An off-centre brass disc has to sit on the end of a shaft, at a fixed angle, and come off again for service. You design the hub between them; two go in each robot, six a year. Datum: the disc's inner face, on the shaft's axis.

- Disc: 6 mm thick and 58 g, with an 8 mm bore on the shaft's axis. Its centre lies 11.5 mm to one side. On that side, 6 mm from the axis, is a hole for a 2 × 6 mm dowel, 3 mm deep.
- Shaft: 3.99 mm, ending 9 mm outside the datum. A flat, 1.5 mm from the axis and 5 mm long, is centred 3 mm inside the datum, on the side away from the disc's centre.
- Bearing: face 9.5 mm inside. Touch only its inner ring, up to 5.6 mm across. Screw heads around it reach to 7.9 mm inside.

Torque: 7 mN·m in use, 0.28 N·m if a disc jams.

The disc can be bonded to the hub for good, as long as the hub comes off the shaft. So the hub has a spigot for the disc and a set screw for the shaft.

The spigot is 7.96 mm, which leaves a thin film for retaining compound in the 8 mm bore. At 9 mm long it ends flush with the shaft. The body behind is 16 mm across and 6 mm long, 1.9 mm clear of the screw heads. That gives an M3 set screw about 6 mm of thread, in line with the middle of the flat.

Opposite the screw, a hole 3.6 mm deep takes the dowel, which fixes the disc's angle. If a disc jams, the dowel alone could take the torque: 0.28 N·m at 6 mm is 47 N.

A 5.4 mm nose reaches to 0.05 mm from the bearing's inner ring. Spigot, body and bore are turned in one chucking. Aluminium keeps the weight in the disc.

CAD program (CadQuery, mm):

```python
"""Rotor hub."""

import cadquery as cq

LEAD = 0.3  # chamfer on both ends of the bore and on the body's rear edge
M3 = 3
SIDE_Y = 20
SIDE_T = 4
SIDE_OUT = SIDE_Y + SIDE_T
DOWEL_FIT = 0.02
DOWEL_ROOM = 0.6
HOUSING_T = 4.5
SHAFT_BORE = 4
SHAFT_L = 94
ROTOR_Y = 38
ROTOR_BORE = 8
SPIGOT_D, SPIGOT_L = ROTOR_BORE - 0.04, SHAFT_L / 2 - ROTOR_Y  # bonded with retaining compound, which leaves the shaft's bore at size
HUB_D, HUB_L, HUB_NOSE_D, END_PLAY = 16, 6, 5.4, 0.05  # behind the rotor
HUB_REACH = ROTOR_Y - SIDE_OUT - HOUSING_T - END_PLAY
HUB_SET, HUB_ROUND = HUB_L / 2, 1.5
CLOCK_D, CLOCK_L, CLOCK_R, CLOCK_DEPTH = 2, 6, 6, 3  # dowel that sets each rotor's phase
CLOCK_BORE, CLOCK_HUB_DEPTH = CLOCK_D + DOWEL_FIT, CLOCK_L - CLOCK_DEPTH + DOWEL_ROOM

spigot = cq.Workplane("XY").circle(SPIGOT_D / 2).extrude(SPIGOT_L).faces(">Z").edges().fillet(HUB_ROUND)
body = cq.Workplane("XY").circle(HUB_D / 2).extrude(-HUB_L).faces("<Z").edges().chamfer(LEAD)
nose = cq.Workplane("XY").circle(HUB_NOSE_D / 2).extrude(-HUB_REACH)
clock_hole = cq.Workplane("XY").center(0, -CLOCK_R).circle(CLOCK_BORE / 2).extrude(-CLOCK_HUB_DEPTH)
set_hole = cq.Workplane("XZ").center(0, -HUB_SET).circle(M3 / 2).extrude(-HUB_D)

hub = (
    spigot.union(body)
    .union(nose)
    .faces(">Z")
    .workplane()
    .hole(SHAFT_BORE)
    .faces("<Z or >Z")
    .edges(cq.selectors.RadiusNthSelector(0))
    .chamfer(LEAD)
    .cut(clock_hole)
    .cut(set_hole)
)

result = hub
```
